In a robot's wrist joint, the motor shaft passes from the motor housing into a strain wave gear. This part holds the shaft's front bearing and centres the gear on it. Measure z from the motor housing's front face, towards the gear.

- Motor housing: 70 mm face, with a 53 mm recess 1.8 mm deep.
- Gear: 70 mm face at z = 2.5, with a 53 mm recess, 1.5 mm deep at its edge and 2.25 mm deep inside 49 mm, and a 34.6 mm opening beyond. Its wave generator starts at z = 16.
- Eight M3 screws on a 64 mm circle, from 18°, clamp gear to housing and pass through.
- Bearing 17 × 26 × 5 at z = 0.5 to 5.5, taking thrust both ways. A 20 mm snap ring on the shaft turns just ahead of it.
- Shaft seal, 25 mm outside, 3 mm wide, starting at z = 9.5, keeps grease from the motor.
- Peak torque between gear and housing: 28 N m.
- 6,000 a year.

Gear and shaft must share one axis, so everything that sets it is turned in one chucking: both pilots and the bearing seat. The piece is 6061-T6 bar.

A 70 mm flange, 2.5 mm thick, is clamped between housing and gear, and eight 3.4 mm holes let the screws through. The rear pilot is 53.02 mm, a light press in the housing. The front one is 52.99 mm, so the gear slips on with 0.01 mm of play. It is 1.2 mm high, which leaves 0.3 mm free at the floor of the gear's recess, as at the rear. At the recess's full 1.5 mm there would be no gap, and a pilot slightly too high would keep the gear off the flange.

The bearing's outer ring lies against a lip at z = 5.5. A snap ring behind it, in a 1.1 mm groove, takes thrust the other way. The lip's bore is 22 mm, which clears the shaft's own snap ring by 1 mm all round.

A 31 mm hub carries on to z = 12.5 and holds the seal. It passes the gear's opening with 1.8 mm to spare all round and ends 3.5 mm before the wave generator.

The model, in CadQuery:

```python
"""Small bearing plate. The motor housing's front face, from which the brief measures, lies at z = 25 here (carrier_front); z runs towards the gear."""

import cadquery as cq

HUB_PRESS = 0.02
GEAR_PLAY = 0.01
LEAD, BREAK = 0.5, 0.3  # lead-in chamfer, broken edge
CLEAR = {3: 3.4}
GROOVE_PLAY = 0.1

count, screw, bolt_r, fixing_phase = 8, 3, 32, 18  # screw rings
gear_back, gear_r, plate_step = 27.5, 35, 1.5
seal, seal_d = 3, 25
carrier_front = 25
stator_d = 50
bearing = (17, 26, 5)
front_bearing, snap, grooves = 25.5, (1, 1.75), (16.4, 26.8)
lip_d, plate_hub = 22, 31

plate_d, plate_back, plate_front = stator_d + 3, carrier_front - plate_step, gear_back + plate_step
lip = front_bearing + bearing[2]
shaft_seal, groove_width = lip + snap[0] + 3, snap[0] + GROOVE_PLAY

# Its flange is clamped between motor housing and gear; one pilot is pressed into the motor housing, the other centres the gear.
rear, front, seat, hub, end = (plate_d + HUB_PRESS) / 2, (plate_d - GEAR_PLAY) / 2, bearing[1] / 2, plate_hub / 2, shaft_seal + seal
top = plate_front - 0.3  # the front pilot stays clear of the floor of the gear's recess
profile = [
    (seat, plate_back + BREAK), (seat + BREAK, plate_back),
    (rear - BREAK, plate_back), (rear, plate_back + BREAK),
    (rear, carrier_front), (gear_r, carrier_front), (gear_r, gear_back), (front, gear_back),
    (front, top - BREAK), (front - BREAK, top), (hub, top),
    (hub, end - LEAD), (hub - LEAD, end),
    (seal_d / 2 + BREAK, end), (seal_d / 2, end - BREAK),
    (seal_d / 2, shaft_seal), (lip_d / 2, shaft_seal), (lip_d / 2, lip), (seat, lip),
]
plate = cq.Workplane("XZ").polyline(profile).close().revolve(360, (0, 0, 0), (0, 1, 0))

groove = (
    cq.Workplane("XY", origin=(0, 0, front_bearing - groove_width))
    .circle(grooves[1] / 2)
    .extrude(groove_width)
)

holes = (
    cq.Workplane("XY", origin=(0, 0, gear_back))
    .polarArray(bolt_r, fixing_phase, 360, count)
    .circle(CLEAR[screw] / 2)
    .extrude(-(gear_back - carrier_front + 0.5))
)

result = plate.cut(groove).cut(holes)
```
